Please design the base of a small servo arm that is clamped at a table's edge; 1,000 a year. Datum: swing axis x = y = 0, y forward, z = 0 on the table, whose edge is at y −60.

- Swing servo, put in from the front: case 24.7 wide, y −35.1 to 10.1, z 30.7 to 62.5, with 14 wide covers out to z 28.9 and 63.9. M2 screws at x ±10.25, y −29 above and −32.7 below.
- A yoke swings ±110° round it: underside at z 19.3, upper ear 24 wide, with an end of radius 12, from z 64. Its lower screws, 7 from the axis, are driven from below.
- Clamp pads, 17 by 21, press near (±33, −42).
- A frame, 33.2 wide inside at the rear, drops over the rear and round the servo's head to z 38.5; M2 tapping screws at y −47, z 48.5. A spring tongue in its back, 10 wide at z 49.5 with its tip at x −12, needs 0.6 of room in the base.
- A plug, 8.7 by 3.6, reaches the servo's underside from a board behind. A second lead leaves there to the left, up to the shoulder servo on the yoke, and must keep out of the yoke's swing.

Loads: 2.2 N m tipping, 2.9 N m twist, 70 °C at the servo.

The servo's heat rules out PLA, so this is PETG. It is printed standing on its back edge: the servo's pocket then opens upward, and the wings' diamond holes need no support.

Two wings spread to 111 mm. They are 17.5 high, which leaves 1.8 under the yoke. In front they stand 26 apart, so a driver reaches the yoke's lower screws. The pads press about 68 mm behind the front edge, so tipping forward asks 2.2 / 0.068 = 32 N of both clamps together; with the arm swung aside the lever is 46 mm, which makes 48 N. The twist asks most: with a friction of 0.3 under the base, 33 mm to each side, it takes 2.9 / (0.3 × 0.033) = 293 N together, so each clamp must be squeezed to about 150 N. The wings pass the squeeze on to ribs underneath, on which the base stands.

The tower is 33 wide, with 4 mm beside the pocket. Its cheeks grip the last 8 mm of the servo's tail, and the frame must hold the head. Its round nose stops 14.5 behind the axis, 2.5 clear of the upper ear's round end; at 110° the ear's straight side passes it with about 0.9. A tunnel, 13 by 7, lets the plug through from the back.

The model, in CadQuery:

```python
"""Base."""

import math
import cadquery as cq

PAN_Z = 46.6  # midway between the pan servo's horns
SERVO_TAIL = 35.1
SERVO_W = 24.7
SERVO_LAND = 15.9
RIDGE_W, RIDGE_FRONT, RIDGE_BACK = 14, 17.3, 17.7  # raised covers on both faces
SERVO_HOLE_Y = 10.25
SERVO_HOLE_FRONT = -29
SERVO_HOLE_BACK = -32.7
FIT, SLIDE = 0.1, 0.3  # a side: a push fit round a servo or under a sleeve; room for what must not touch
LEAD_IN = 0.6
M2_PILOT, M2_CLEAR, M2_BORE, M2_GRIP, PILOT_DEEP = 1.6, 2.3, 4.3, 1.8, 5
THROUGH = 80  # a cut that goes right through
BASE_BACK, WING_H, WING_EDGE = -60, 17.5, 2.5
WING = [(41, BASE_BACK), (43.5, BASE_BACK + 3, 4), (43.5, -40.5, 6), (55.5, -19, 4), (55.5, -12.5, 4), (33, 26.5, 3), (24.5, 26.5, 3), (13, 3, 6), (13, -23)]
RIB_H, RIB_W, RIBS_Y = 2.4, 4, (-58, -30, -14, 4, 22.5)
LATTICE_AT, LATTICE_UP, LATTICE_IN, LATTICE_HOLE = (49.3, -15.3), (-5.3, 9.7), (-4.6, -7.6), (4.8, 8)
LATTICE_ROWS, LATTICE_R = (range(4), range(5), range(5), range(4), range(1, 3)), 0.7
BOLT_HOLES, BOLT_D, BOLT_SINK = ((27.8, 19.5), (31.8, -50.3)), 5, 8.5
FOOT_X, FOOT_TOP = 22.5, 38.5
FOOT_NOSE = -19.5
FOOT = [(FOOT_X, BASE_BACK, 1.5), (FOOT_X, -36), (11.5, FOOT_NOSE, 3)]
TOWER_X, TOWER_TOP, TOWER_EDGE, CHEEK_Y = 16.5, 72, 2, -27
TOWER_NOSE = [(TOWER_X, -33), (13.3, -25), (7.5, -17.2), (0, -14.5)]
WELL_Y, WELL_D, WELL_SINK = -44.5, 11, 14
TUNNEL_W, TUNNEL_Z = 13, (19.5, 26.5)  # for the lead from the board
GROOVE_Y, GROOVE_Z = -28.5, 22  # keeps the lead to the shoulder inside the foot, out of the pan's sweep
HOLDER_SCREW_Y, HOLDER_SCREW_Z = -47, 48.5
DOVETAIL_L = 16
CATCH_W = 10
CATCH_SLIT = 1.5
CATCH_ROOM = (9, 0.6)
PLATE_Z = 49.5

POCKET_HALF, POCKET_END, POCKET_LAND = SERVO_W / 2 + FIT, SERVO_TAIL + FIT, SERVO_LAND + FIT


def outline(points):
    """A closed outline; a third number rounds that corner."""
    corners = [p[:2] for p in points]
    sketch = cq.Sketch().polygon(corners + corners[:1])
    for u, v, radius in (p for p in points if len(p) == 3):
        sketch = sketch.reset().vertices(cq.selectors.NearestToPointSelector((u, v, 0))).fillet(radius)
    return sketch.reset()


def both_sides(points):
    """The right half of an outline, and its mirror image."""
    return points + [(-p[0], *p[1:]) for p in reversed(points)]


def teardrop(diameter, x, y, z):
    """A circle with a tip towards +y, so that it prints lying."""
    r = diameter / 2
    a = r / math.sqrt(2)
    return (
        cq.Workplane("XY", origin=(x, y, z))
        .moveTo(a, a)
        .lineTo(0, 2 * a)
        .lineTo(-a, a)
        .threePointArc((0, -r), (a, a))
        .close()
    )


def block(x, y, z):
    """A box between two values on each axis."""
    return cq.Workplane("XY", origin=(x[0], y[0], z[0])).box(x[1] - x[0], y[1] - y[0], z[1] - z[0], centered=False)


def span(size, middle=0):
    return middle - size / 2, middle + size / 2


def pocket_section(y, flare=0.0):
    """A servo's pocket seen from its mouth, with grooves for the ridges."""
    half, land, groove = POCKET_HALF + flare, POCKET_LAND + flare, RIDGE_W / 2 + SLIDE + flare
    points = both_sides([(groove, -RIDGE_BACK - SLIDE - flare), (groove, -land), (half, -land), (half, land), (groove, land), (groove, RIDGE_FRONT + SLIDE + flare)])
    return cq.Workplane("XZ", origin=(0, y, PAN_Z)).polyline(points).close()


lattice = [(side * (LATTICE_AT[0] + i * LATTICE_UP[0] + j * LATTICE_IN[0]), LATTICE_AT[1] + i * LATTICE_UP[1] + j * LATTICE_IN[1]) for side in (-1, 1) for i, row in enumerate(LATTICE_ROWS) for j in row]
bolts = [(side * x, y) for side in (-1, 1) for x, y in BOLT_HOLES]

# two wings, with their upper edges rounded
base = (
    cq.Workplane("XY")
    .placeSketch(outline(both_sides(WING)))
    .extrude(WING_H)
    .faces(">Z")
    .edges()
    .filter(lambda e: abs(e.Center().x) > BOLT_HOLES[0][0] + BOLT_D)
    .fillet(WING_EDGE)
)
base = base.union(cq.Workplane("XY").placeSketch(outline(both_sides(FOOT))).extrude(FOOT_TOP))

# the tower, with a round nose over the servo
tower = (
    cq.Workplane("XY", origin=(0, 0, FOOT_TOP))
    .spline(TOWER_NOSE + [(-x, y) for x, y in TOWER_NOSE[-2::-1]], tangents=[(0, 1), (0, -1)])
    .lineTo(-TOWER_X, BASE_BACK)
    .lineTo(TOWER_X, BASE_BACK)
    .close()
    .extrude(TOWER_TOP - FOOT_TOP)
)
base = base.union(tower).faces(">Z").edges().filter(lambda e: e.Center().y > BASE_BACK + 1).fillet(TOWER_EDGE)

# channels underneath leave ribs to stand on
for back, front in zip(RIBS_Y, RIBS_Y[1:]):
    channel = [(back + RIB_W / 2, 0), (front - RIB_W / 2, 0), (front - RIB_W / 2 - RIB_H, RIB_H), (back + RIB_W / 2, RIB_H)]
    base = base.cut(cq.Workplane("YZ").polyline(channel).close().extrude(THROUGH, both=True))

wide, long = LATTICE_HOLE
diamonds = (
    cq.Sketch()
    .push(lattice)
    .polygon([(wide / 2, 0), (0, long / 2), (-wide / 2, 0), (0, -long / 2), (wide / 2, 0)])
    .reset()
    .vertices()
    .fillet(LATTICE_R)
    .reset()
)
base = base.cut(cq.Workplane("XY", origin=(0, 0, RIB_H)).placeSketch(diamonds).extrude(WING_H - RIB_H))
base = (
    base.copyWorkplane(cq.Workplane("XY", origin=(0, 0, WING_H)))
    .pushPoints(bolts)
    .cskHole(BOLT_D, BOLT_SINK, 90)
)

# the pan servo's pocket
throat = FOOT_NOSE - LEAD_IN
lead_in = cq.Solid.makeLoft([pocket_section(throat).val(), pocket_section(FOOT_NOSE, LEAD_IN).val()], True)
base = (
    base.cut(pocket_section(-POCKET_END).extrude(-(throat + POCKET_END)))
    .cut(cq.Workplane(obj=lead_in))
    .cut(pocket_section(FOOT_NOSE, LEAD_IN).extrude(FOOT_NOSE))
)
base = base.cut(block(span(2 * FOOT_X), (CHEEK_Y, 0), span(2 * POCKET_LAND, PAN_Z)))
base = base.cut(
    cq.Workplane("XY", origin=(0, 0, PAN_Z - POCKET_LAND))
    .polyline(both_sides([(POCKET_HALF, CHEEK_Y - LEAD_IN), (POCKET_HALF + LEAD_IN, CHEEK_Y)]))
    .close()
    .extrude(2 * POCKET_LAND)
)

# clearance holes and counterbores for the screws into the servo's case
for face, y in ((1, SERVO_HOLE_FRONT), (-1, SERVO_HOLE_BACK)):
    for x in (-SERVO_HOLE_Y, SERVO_HOLE_Y):
        clearance = (
            cq.Workplane("XY", origin=(x, y, PAN_Z + face * (SERVO_LAND - FIT)))
            .circle(M2_CLEAR / 2)
            .extrude(face * (M2_GRIP + FIT))
        )
        bore = teardrop(M2_BORE, x, y, PAN_Z + face * (SERVO_LAND + M2_GRIP)).extrude(face * PAN_Z)
        base = base.cut(clearance).cut(bore)

# room for the frame's tongue to spring back into
base = base.cut(block(span(CATCH_ROOM[0], -DOVETAIL_L / 2 - 1), (BASE_BACK, BASE_BACK + CATCH_ROOM[1]), span(CATCH_W + CATCH_SLIT, PLATE_Z)))

# a groove for the lead to the shoulder, a tunnel for that from the board, and the well that opens into it
base = base.cut(block((-FOOT_X, -TUNNEL_W / 2), (GROOVE_Y, 0), (GROOVE_Z, FOOT_TOP)))
base = base.cut(block(span(TUNNEL_W), (BASE_BACK, 0), TUNNEL_Z))
base = base.cut(teardrop(WELL_D, 0, WELL_Y, TUNNEL_Z[1]).extrude(TOWER_TOP - TUNNEL_Z[1]))
well_mouth = cq.Solid.makeLoft(
    [
        teardrop(WELL_D, 0, WELL_Y, TOWER_TOP - (WELL_SINK - WELL_D)).val(),
        teardrop(WELL_SINK, 0, WELL_Y, TOWER_TOP).val(),
    ],
    True,
)
base = base.cut(cq.Workplane(obj=well_mouth))

for side in (-1, 1):
    base = base.cut(
        cq.Workplane("YZ", origin=(side * TOWER_X, HOLDER_SCREW_Y, HOLDER_SCREW_Z))
        .circle(M2_PILOT / 2)
        .extrude(-side * PILOT_DEEP)
    )

result = base
```
